Two front casters share the front load of a vehicle that carries 600 kg by hanging on one cross beam that rocks 3 degrees each way. Design the beam itself.

Datum is the pivot's axis, on the centreline. A steel hub, 44 across and 66 long, sits there and turns between lugs 70 apart. The casters stand 170 to each side. Each has a steel pad, 92 wide and 10 thick, whose top is 26 above the axis. The base plate is 48 below the axis. On it, 60 to each side, stand steel stop cups 26 across, with rims 38 below the axis; the beam must land on them at 3 degrees. Cable trays hang 85 above the axis, from 186 outward.

Each caster pushes up with at most 2.6 kN, and its wheel can stand 25 off its swivel in any direction. 300 a year, indoors.

The load runs from two pads in to one hub, so an upright plate, deep at the middle and shallow at the tips, follows the bending. I cut it from 15 mm S355 by laser; hub and pads are welded to it.

The belly lies 34 below the axis. From there a 3 degree swing brings it onto the stop cups' rims. Beyond the cups the underside steps up to the pads' tops, at 26 above the axis.

That step is the weakest place, 110 out, where 28.5 of depth remains. With the caster turned outward, 2600 × 85 / (15 × 28.5² / 6) = 109 MPa, under a third of yield. R10 in the corner eases it. At the hub the plate is 76 deep round the 44.2 hole.

The top lies 42 above the axis over the hub, rises to 56 at 100 out and slopes down to 40 at the tips. A full swing lifts the tips 11, well below the trays.

The model, in CadQuery:

```python
"""Caster beam. Drawn in the vehicle's x and z; z counts from the ground, so the pivot's axis lies at z = 84."""

from math import cos, radians, sin
import cadquery as cq

BASE_Z = 28
BASE_T = 8
FLOOR_Z = BASE_Z + BASE_T
SWING = 3
PIVOT_Z = 84  # height of the pivot's axis above the ground
CUP = (26, 19, 10)
BEAM_STOP = 60  # from the pivot
BELLY_Z = (
    PIVOT_Z - (PIVOT_Z - FLOOR_Z - CUP[2]) * cos(radians(SWING)) + (BEAM_STOP + CUP[0] / 2) * sin(radians(SWING))
)
CASTER_H = 100
FRONT_CASTER = (170, -350)
PAD = (92, 72)
PAD_T = 10
PAD_TOP = CASTER_H + PAD_T
ARM_T = 15
BEAM_HUB = (44, 66)

tip = FRONT_CASTER[0] + PAD[0] / 2 - 6
half = [(BEAM_STOP + 20, BELLY_Z), (BEAM_STOP + 50, PAD_TOP), (tip, PAD_TOP), (tip, PAD_TOP + 14), (100, 140), (40, 126)]
hub_hole = cq.Workplane("XY").center(0, PIVOT_Z).circle((BEAM_HUB[0] + 0.2) / 2).extrude(ARM_T)
beam = (
    cq.Workplane("XY")
    .polyline(half + [(-x, z) for x, z in half[::-1]])
    .close()
    .extrude(ARM_T)
    .edges("|Z and (not (<X or >X))")
    .fillet(10)
    .cut(hub_hole)
)

result = beam
```
